Two 3 mm ABS shells of a robot, a dark shoulder and a white collar, meet edge to edge beside its head. Something must back this joint from inside, so that the two bond into one body. Their inner surface is supplied and curves both ways. Points are (forward of the rear axle, above the floor).

- Joint line: a slope from (333, 950) toward (697, 543). Back it from 344 to 562 forward.
- The screen's surround, a removable shell of the same thickness, starts above the collar. It must rest on this piece near (465, 925) and (555, 780).
- Below the joint the shoulder runs out into a ledge, which falls outward at some 55 degrees at the rear end of this stretch and some 35 at its front end.
- Load: a hand's push of 100 N.
- Left side only, 60 a year.

The piece has to follow a doubly curved inner surface closely enough for a thin glue line. Printing in resin does that without a tool, which suits 60 a year.

Its outer face lies 0.15 mm inside the shells, for the adhesive. It is 5.85 mm thick and reaches 20 mm to each side of the joint in the side view, so each shell has a broad bonding strip over a joint some 330 mm long.

Two tongues run forward under the collar and come out beneath the surround's edge. The surround lies on them and stays in line with the collar, but is not bonded, so it still comes off.

Under the ledge, a strip of constant depth would run out to a knife edge. I cut it off upright, about 155 to 160 mm from the centre line, which leaves a blunt end at least 1.5 mm high.

The model, in CadQuery:

```python
"""Cheek lap left."""

import math
import cadquery as cq

WALL = 3
SIDE_X, SIDE_Y, SIDE_Z, SIDE_LEAN, SIDE_TAPER = 400, 272, 100, 6.5, 3  # the flat of the flanks: a point on it, its lean, and its taper toward the nose
HEAD_Y, HEAD_TAPER, HEAD_LEAN = 142, 2.5, 1.2
FACE_X = 499
SCREEN_TOP_Z = 1001
SCREEN_LEAN = 28.5


def tan(degrees):
    return math.tan(math.radians(degrees))


def flank(x, z):
    return cq.Vector(x, SIDE_Y - (z - SIDE_Z) * tan(SIDE_LEAN) - (x - SIDE_X) * tan(SIDE_TAPER), z)


def cheek(x, z):
    return cq.Vector(x, HEAD_Y + (FACE_X - x) * tan(HEAD_TAPER) + (SCREEN_TOP_Z - z) * tan(HEAD_LEAN), z)


def screen_corner(x, corner, side):
    """Where the rounded front corner of the head meets its side."""
    z = SCREEN_TOP_Z - (x - FACE_X) / tan(SCREEN_LEAN)
    share = corner / math.hypot(side[0] - x, side[1] - z)
    return cheek(x + (side[0] - x) * share, z + (side[1] - z) * share)


# The character lines around the left cheek, from front to back
BODY_LINES = [
    [flank(612, 596), flank(316, 906), flank(92, 988)],
    [cheek(677, 555), cheek(328, 942), cheek(122, 1024)],
    [screen_corner(707, 30, (345, 985)), cheek(345, 985), cheek(145, 1055)],
]
BODY_CREASE = (0.14, 0.12)
BODY_CORNER = (0.14, 0.2)


def eased(a, corner, b, before, after):
    """Control points of a line and the parabola that rounds the corner at its end."""
    start = corner + (a - corner) * before
    return [a, (a + start) * 0.5, start, corner, corner + (b - corner) * after]


def bezier(points, t):
    points = list(points)
    while len(points) > 1:
        points = [a + (b - a) * t for a, b in zip(points, points[1:])]
    return points[0]


def inset_point(net, u, v, inset):
    """A point of a patch, moved inward along the normal."""
    along_u = [bezier(row, v) for row in net]
    along_v = [bezier(column, u) for column in zip(*net)]
    du = bezier([b - a for a, b in zip(along_u, along_u[1:])], u)
    dv = bezier([b - a for a, b in zip(along_v, along_v[1:])], v)
    return bezier(along_u, u) + du.cross(dv).normalized() * inset


def through(a, b, c, d, e):
    """Control points of the quartic through five points."""
    def inner(a, b, c, d, e):
        return (a * -13 + b * 48 - c * 36 + d * 16 - e * 3) * (1 / 12)

    middle = (a * 13 - b * 64 + c * 120 - d * 64 + e * 13) * (1 / 18)
    return [a, inner(a, b, c, d, e), middle, inner(e, d, c, b, a), e]


def patch(net, inset):
    """The control points of one smooth patch of a skin, inset under its surface."""
    steps = (0, 0.25, 0.5, 0.75, 1)
    rows = [through(*[inset_point(net, u, v, inset) for v in steps]) for u in steps]
    return [list(row) for row in zip(*[through(*column) for column in zip(*rows)])]


def surface(net):
    steps = [k / 16 for k in range(17)]
    points = [[bezier([bezier(row, v) for row in net], u) for v in steps] for u in steps]
    return cq.Face.makeSplineApprox(points, tol=1e-4, minDeg=3, maxDeg=8)


def skin(inset):
    """The faces of the cheek's skin at an inset, and the edges of its rim."""
    rings = [eased(*line, *BODY_CORNER) for line in BODY_LINES]
    net = [list(row) for row in zip(*[eased(*column, *BODY_CREASE) for column in zip(*rings)])]
    low, high = [[patch([row[j:j + 3] for row in net[i:i + 3]], inset) for j in (0, 2)] for i in (0, 2)]

    # the flat of the cheek, above the crease
    inward = cq.Vector(-tan(HEAD_TAPER), -1, -tan(HEAD_LEAN)).normalized() * inset
    corners = [
        high[1][-1][-1],
        cheek(290, 1050) + inward,
        cheek(680, 1050) + inward,
        high[0][-1][0],
    ]
    sides = [cq.Edge.makeLine(a, b) for a, b in zip(corners, corners[1:])]
    crease = [cq.Edge.makeBezier(p[-1]) for p in high]
    flat = cq.Face.makeFromWires(cq.Wire.assembleEdges(crease + sides))

    rim = [cq.Edge.makeBezier(p[0]) for p in low]
    rim += [cq.Edge.makeBezier([row[0] for row in band[0]]) for band in (low, high)]
    rim += [cq.Edge.makeBezier([row[-1] for row in band[1]]) for band in (low, high)]
    return [surface(p) for p in low + high] + [flat], rim + sides


COLLAR_SEAM = [(82, 1047), (333, 950), (697, 543)]
COLLAR_SEAM_R = 130

BOND = 0.15                                # glue line behind the shells
LAP, LAP_T = 20, 6                         # how far a lap reaches under each shell
FASCIA_TONGUES = [(365, 902, 472, 940, 4), (495, 756, 561, 790, 4)]
CHEEK_LAP_PLAN = [(344, 0), (344, 154), (562, 161), (562, 0)]


def backing():
    outer, outer_rim = skin(WALL + BOND)
    inner, inner_rim = skin(WALL + LAP_T)
    walls = [cq.Face.makeRuledSurface(a, b) for a, b in zip(outer_rim, inner_rim)]
    first, *others = outer + inner + walls
    joined = first.fuse(*others, glue=True, tol=0.005)
    shell = cq.Shell.makeShell(joined.Faces())
    return cq.Workplane(obj=cq.Solid.makeSolid(shell).fix())


def below_seam(grow):
    """What lies below the collar's seam, from y = LAP to the left."""
    (x0, _), (x, z), (x1, _) = COLLAR_SEAM
    return (
        cq.Workplane("XZ", origin=(0, 400, 0))
        .polyline([*COLLAR_SEAM, (x1, -50), (x0, -50)])
        .close()
        .offset2D(grow, "intersection")
        .extrude(400 - LAP)
        .edges(cq.selectors.NearestToPointSelector((x, (400 + LAP) / 2, z)))
        .fillet(COLLAR_SEAM_R + grow)
    )


def tongue(u0, v0, u1, v1, r):
    return (
        cq.Workplane("XZ", origin=((u0 + u1) / 2, 400, (v0 + v1) / 2))
        .rect(u1 - u0, v1 - v0)
        .extrude(400 - LAP)
        .edges("|Y")
        .fillet(r)
    )


def make_cheek_lap_left():
    plan = cq.Workplane("XY", origin=(0, 0, 600)).polyline(CHEEK_LAP_PLAN).close().extrude(400)
    zone = below_seam(LAP).cut(below_seam(-LAP)).intersect(plan)
    for sizes in FASCIA_TONGUES:
        zone = zone.union(tongue(*sizes))
    return backing().intersect(zone, clean=True)


result = make_cheek_lap_left()
```
